Two motors lie across a robot's lower arm, one driving the shoulder and one the elbow. Please design one mount that serves both, though their places are mirrored; that makes 6,000 a year.

Datum: the motor's axis, x toward the arm's front, y away from the driven joint.
- Motor: 50 mm pilot, 3 mm high; four M4 on a 70 mm circle at 45°; body 60 mm square; up to 2.5 kg.
- The motor passes through an opening in the arm that reaches 31 mm to the front and back; it and the room behind it end 31.4 mm toward the joint. M4 threads in the metal round it are at (39, 24), (39, −14) and (−25, −37).
- The driven pulley is at x = 24 and y = −122 or −158. The belt pulls with up to 230 N. The motor must shift 2 mm toward the joint to free the belt, and 0.5 mm away from it to tension it.
- The milled seat runs from x = −33 to 47 and to y = −48, and its corners are rounded by 10 mm. On the other side the second mount begins beyond y = 32.

It sits under a sealed cover.

A flat plate that is the same from both faces can serve both joints, so there is one part number for 6,000 a year. It is laser cut from 3 mm mild steel, tumbled and zinc plated. Steel is stiff enough at this thickness, which equals the height of the motor's pilot.

The plate spans x = −31 to 45 and y = −31 to 31.5. That leaves 2 mm to the seat's sides and keeps it off the second mount. A tab 14 mm wide reaches down to y = −45 for the third screw. It stops 3 mm short of the seat's end. Its outer corner, at (−31, −45), is rounded by 7 mm: with 3 mm, like the others, it would strike the seat's round corner after 0.9 mm of the 2 mm of travel. Now 0.8 mm is left there at the end of the travel. The motor's body strikes the arm after 1.4 mm, so the arm's designer is asked to lengthen the opening and the room behind it to 32.5 mm toward the joint. That leaves the body 0.5 mm after its travel, and 2.5 mm of metal beside the third screw's thread.

All three screws lie beside the belt, so they can be loosened and locked with the belt on. Their slots are 4.5 mm wide and run along y, nearly in line with the belt. The pilot hole is 50.3 mm.

The part in build123d (millimetres):

```python
"""Arm motor plate."""

from collections import namedtuple
from build123d import *

CLEARANCE = {2.5: 2.9, 3: 3.4, 4: 4.5, 5: 5.5, 6: 6.6, 8: 9}
Motor = namedtuple("Motor", "watts rated peak square frame brake encoder pilot pilot_h circle thread shaft plug wall shield overhang grams")
MOTOR_400 = Motor(400, 1.27, 4.46, 60, 66, 34, 26, 50, 3, 70, 4, 14, 13, 3.5, 8, 5, (290, 560, 330, 560, 90, 10))
PLATE_T = 3
PLATE_SLOTS = [(39, 24), (39, -14), (-25, -37)]
SLOT_TRAVEL = 4


def motor_holes(motor, x=0):
    """Pilot and screw holes for a motor, as a sketch."""
    with BuildSketch() as holes:
        with Locations((x, 0)):
            Circle(motor.pilot / 2 + 0.15)
            with PolarLocations(motor.circle / 2, 4, start_angle=45):
                Circle(CLEARANCE[motor.thread] / 2)
    return holes.sketch


def motor_plate(corners, radii, thickness, holes, slots, m, turn):
    """A plate that slides in its slots to tighten the belt."""
    with BuildPart() as plate:
        with BuildSketch() as outline:
            Polygon(*corners, align=None)
            for corner, radius in zip(corners, radii):
                fillet(outline.vertices().sort_by_distance(corner)[0], radius)
            add(holes, mode=Mode.SUBTRACT)
            with Locations(*slots):
                SlotCenterToCenter(SLOT_TRAVEL, CLEARANCE[m], rotation=turn, mode=Mode.SUBTRACT)
        extrude(amount=thickness)
    return plate.part


corners = [(-31, -45), (-17, -45), (-17, -31), (45, -31), (45, 31.5), (-31, 31.5)]
radii = [7, 3, 3, 3, 3, 3]  # the first clears the seat's round corner when the belt is freed

result = motor_plate(corners, radii, PLATE_T, motor_holes(MOTOR_400), PLATE_SLOTS, 4, 90)
```
